A self-propelled pallet wrapper needs one bearing housing for two places: a free-running rear wheel on a side wall, and an upright steering pin on a deck.

- It sits on the wall's inner face or on the deck's top. That face is the datum.
- The wall is 6 mm thick and the deck 8 mm. Both have a 70.4 mm hole, and four 9 mm holes on a 45 mm radius, on the diagonals.
- It holds two sealed bearings, 25 x 52 x 15 mm.
- The wheel puts up to 1.5 kN across the axis, 45 mm beyond the datum on the plate's side.
- The steering pin pushes up to 1.5 kN along the axis, from below the deck.
- Indoor use, with dust and some splashing.
- 1000 a year.

The wheel hangs outside the plate, so the nearer bearing should sit as far out as it can. I let a 70 mm spigot pass 10 mm through the plate. That bearing's middle then lies 2.5 mm beyond the datum, and the wheel overhangs it by 42.5 mm.

The body runs 60 mm the other way, which puts the bearings 55 mm apart. The nearer one carries 1.5 x 97.5 / 55 = 2.7 kN.

- Each seat is 15 mm deep and 51.98 mm across, a light press. The 45 mm bore between them leaves a shoulder for the steering thrust.
- The wall round the seats is 9 mm.
- The flange is 110 mm across and 8 mm thick, with four M8 threads, so screws enter from the open side of either plate.

It is turned from a sawn slug of free-cutting steel, tapped in a jig and zinc plated. Everything but the threads is round.

The model, in CadQuery:

```python
"""Bearing housing."""

import cadquery as cq

HUB_PILOT, HUB_SCREWS = 70, (45, 45, 360, 4)  # the spigot's diameter, and the polar array of the four threads
HOUSING_ENDS, HOUSING_FLANGE = (-10, 60), 8
HOUSING_SEAT = 51.98

flange = (
    cq.Workplane("XY")
    .circle(110 / 2)
    .extrude(HOUSING_FLANGE)
    .edges("%CIRCLE")
    .chamfer(0.5)
    .faces(">Z")
    .workplane()
    .polarArray(*HUB_SCREWS)
    .hole(8)
)

housing = (
    cq.Workplane("XY", origin=(0, 0, HOUSING_ENDS[0]))
    .circle(HUB_PILOT / 2)
    .extrude(HOUSING_ENDS[1] - HOUSING_ENDS[0])
    .edges("%CIRCLE")
    .chamfer(1)
    .union(flange)
)

# two seats for 6205 bearings
housing = (
    housing.faces(">Z")
    .workplane(origin=(0, 0, 0))
    .hole(45)
    .faces(">Z")
    .workplane(origin=(0, 0, 0))
    .hole(HOUSING_SEAT, 15)
    .faces("<Z")
    .workplane(origin=(0, 0, 0))
    .hole(HOUSING_SEAT, 15)
    .faces("<Z or >Z")
    .edges(cq.selectors.RadiusNthSelector(0))
    .chamfer(0.5)
)

result = housing
```
